- Floor of a humanoid robot's chest: the battery stands on it, the side plates rise from it, and the two waist drive barrels hang below.
- Datum: waist centre; y backward, z up. The barrels' tops are at z = 114; battery and side plates start at z = 122.
- Barrels: M5 threads at x = ±41 and ±64, y = ±25; 4 mm dowels at x = ±52.5, y = ±25.
- Side plates: 8 thick, centred on x = ±77, y = ±52 long; M4 threads in their lower edges at y = ±27 and ±45.
- Battery: 144 wide, 3.3 kg, slid in by hand from behind, so nothing may stand above z = 122.
- The trunk's cables pass down near the middle.
- Each barrel passes on up to 100 N m about x.
- Covers limit it to x = ±86, y = ±75. One per robot, 50 a year.

The neighbours leave exactly 8 mm of height, so this is a plate, and every screw head has to vanish in it. 6061-T6 is enough: 100 N m over barrel screws 50 mm apart is 2 kN a pair, 1 kN a screw, and the 2.5 mm left under each M5 head sees about 15 MPa in shear. The 19 mm bridges between the windows work harder. Where the outer M5 counterbore cuts into one, the inner screw's 1 kN, 23 mm away, makes 23 N m on a section modulus of about 113 mm³: some 200 MPa in bending, if the barrel below lends no stiffness. 6061-T6 yields at about 275 MPa, so it holds with about a third in hand.

The M5 heads sink in from above and end 0.5 below the battery. The M4 screws for the side plates come from below, sunk likewise. The dowel holes slide over the barrels' pins, so both barrels line up before they're tightened.

A 56 x 102 opening lets the cables through. Three windows on each side take out metal between the screw lines. The plate runs back to y = 70, past the side plates, and its rear top edge has a 2 mm chamfer that leads the battery in. All of it is plain milling from plate.

CAD program (build123d, mm):

```python
"""Chest shelf."""

import math
from dataclasses import dataclass, replace
from build123d import *

JOURNAL_PLAY = 0.02
PITCH = {2.5: 0.45, 3: 0.5, 4: 0.7, 5: 0.8, 6: 1.0, 8: 1.25}
CLEARANCE = {2.5: 2.9, 3: 3.4, 4: 4.5, 5: 5.5, 6: 6.6}
COUNTERBORE = {2.5: 4.9, 3: 6.1, 4: 7.5, 5: 9.2, 6: 10.6}
SUNK_HEAD = 2.24
Z = Vector(0, 0, 1)
HERE = Location()
CUT = Mode.SUBTRACT


def frame(origin, z, x=None):
    """A place whose z axis, and x axis if given, point as stated."""
    return Location(Plane(origin, x_dir=x, z_dir=z))


def outline(corners):
    """A face inside the corners (u, v) or (u, v, radius)."""
    points, edges, ends = [Vector(c[0], c[1]) for c in corners], [], []
    for k, (corner, here) in enumerate(zip(corners, points)):
        if len(corner) < 3 or not corner[2]:
            ends.append((here, None, here))
            continue
        back, ahead = (points[k - 1] - here).normalized(), (points[(k + 1) % len(points)] - here).normalized()
        half = math.acos(back.dot(ahead)) / 2
        reach, rise = corner[2] / math.tan(half), corner[2] / math.sin(half) - corner[2]
        ends.append((here + back * reach, here + (back + ahead).normalized() * rise, here + ahead * reach))
    for k, (start, middle, end) in enumerate(ends):
        if (ends[k - 1][2] - start).length > 1e-6:
            edges.append(Edge.make_line(ends[k - 1][2], start))
        if middle is not None:
            edges.append(Edge.make_three_point_arc(start, middle, end))
    face = Face(Wire(edges))
    return face if face.normal_at().Z > 0 else -face


def rectangle(u0, u1, v0, v1, radius=0):
    return outline([(u0, v0, radius), (u1, v0, radius), (u1, v1, radius), (u0, v1, radius)])


def along_z(sketch, z0, z1, mode=Mode.ADD, at=HERE):
    """Extrudes a sketch in (x, y)."""
    return extrude(at * Pos(0, 0, z0) * sketch, z1 - z0, dir=at.z_axis.direction, mode=mode)


def along_x(sketch, x0, x1, mode=Mode.ADD, at=HERE):
    """Extrudes a sketch in (y, z)."""
    return along_z(sketch, x0, x1, mode, at * Location(Plane.YZ))


def turned(profile, mode=Mode.ADD, at=HERE):
    """Revolves the corners (diameter, z) or (diameter, z, chamfer) about z."""
    points, corners = [Vector(c[0] / 2, c[1]) for c in profile], []
    for k, (corner, here) in enumerate(zip(profile, points)):
        neighbours = (points[k - 1], points[(k + 1) % len(points)])
        corners += [here + (p - here).normalized() * corner[2] for p in neighbours] if len(corner) > 2 else [here]
    return revolve(at * (Plane.XZ * outline([(p.X, p.Y) for p in corners])), at.z_axis, mode=mode)


def pegs(places, diameter, z0, z1, mode=Mode.ADD):
    """A cylinder along the z axis of each place."""
    with Locations(*(place * Pos(0, 0, (z0 + z1) / 2) for place in places)):
        Cylinder(diameter / 2, abs(z1 - z0), mode=mode)


def holes(places, diameter, z0, z1):
    pegs(places, diameter, z0, z1, CUT)


@dataclass(frozen=True)
class Bolting:
    """A set of like screws. Each seat lies on the face of the tapped piece, with z toward the head; grip is what the screw clamps."""

    seats: list
    d: float
    length: float
    grip: float
    head: str = "Cap"

    def at(self, place):
        return replace(self, seats=[place * seat for seat in self.seats])

    def tap(self, depth=None):
        holes(self.seats, self.d, 0, -(depth or math.ceil(2 * (self.length - self.grip + 3.5 * PITCH[self.d])) / 2))

    def clear(self, sunk=0, start=0):
        """Clearance holes, and room for the head over a height of sunk."""
        holes(self.seats, CLEARANCE[self.d], start, self.grip)
        if self.head == "Countersunk":
            wide = self.d * SUNK_HEAD
            for seat in self.seats:
                turned([(0, self.grip - wide / 2), (wide + 1, self.grip + 0.5), (0, self.grip + 0.5)], CUT, seat)
        elif sunk:
            holes(self.seats, COUNTERBORE[self.d], self.grip, self.grip + sunk)

    def threads(self):
        """The tapped holes, as a bought piece lists them."""
        depth = self.length - self.grip + 2 * PITCH[self.d]
        return [{"male": False, "d": self.d, "pitch": PITCH[self.d], "from": s.position, "to": (s * Pos(0, 0, -depth)).position} for s in self.seats]


def facing(way, points):
    return [frame(point, way) for point in points]


DOWEL = (4, 12)
HALF_TURN = Rot(0, 0, 180)
SHELF = (114, 122)
SIDE_X = (73, 81)
FRAME_Y = 52
SIDE_MIDDLE = sum(SIDE_X) / 2
WAIST_BARREL_BOLTS = Bolting(facing(Z, [(x, y, SHELF[0]) for x in (41, 64) for y in (-25, 25)]), 5, 12, 2.5)
WAIST_DOWELS = [Pos(52.5, y, SHELF[0] - DOWEL[1] / 2) for y in (-25, 25)]  # pins in the barrels' tops, which line the barrels up
SHELF_BOLTS = Bolting(facing(-Z, [(SIDE_MIDDLE, y, SHELF[1]) for y in (-45, -27, 27, 45)]), 4, 12, 3.8)

with BuildPart() as shelf:
    along_z(rectangle(-SIDE_X[1] - 1, SIDE_X[1] + 1, -FRAME_Y - 8, FRAME_Y + 18, 6), *SHELF)
    along_x(outline([(FRAME_Y + 15, SHELF[1] + 1), (FRAME_Y + 19, SHELF[1] - 3), (FRAME_Y + 19, SHELF[1] + 1)]), -90, 90, CUT)  # leads the battery in
    along_z(rectangle(-28, 28, -50, 52, 9), *SHELF, CUT)
    for side in (HERE, HALF_TURN):
        along_z(Sketch([rectangle(35, 69, *span, 6.5) for span in ((-53, -35), (-16, 16), (35, 53))]), *SHELF, CUT, side)
        WAIST_BARREL_BOLTS.at(side).clear(sunk=6)
        SHELF_BOLTS.at(side).clear(sunk=5)
        holes([side * dowel for dowel in WAIST_DOWELS], DOWEL[0] + JOURNAL_PLAY, 0, 20)

result = shelf.part
```
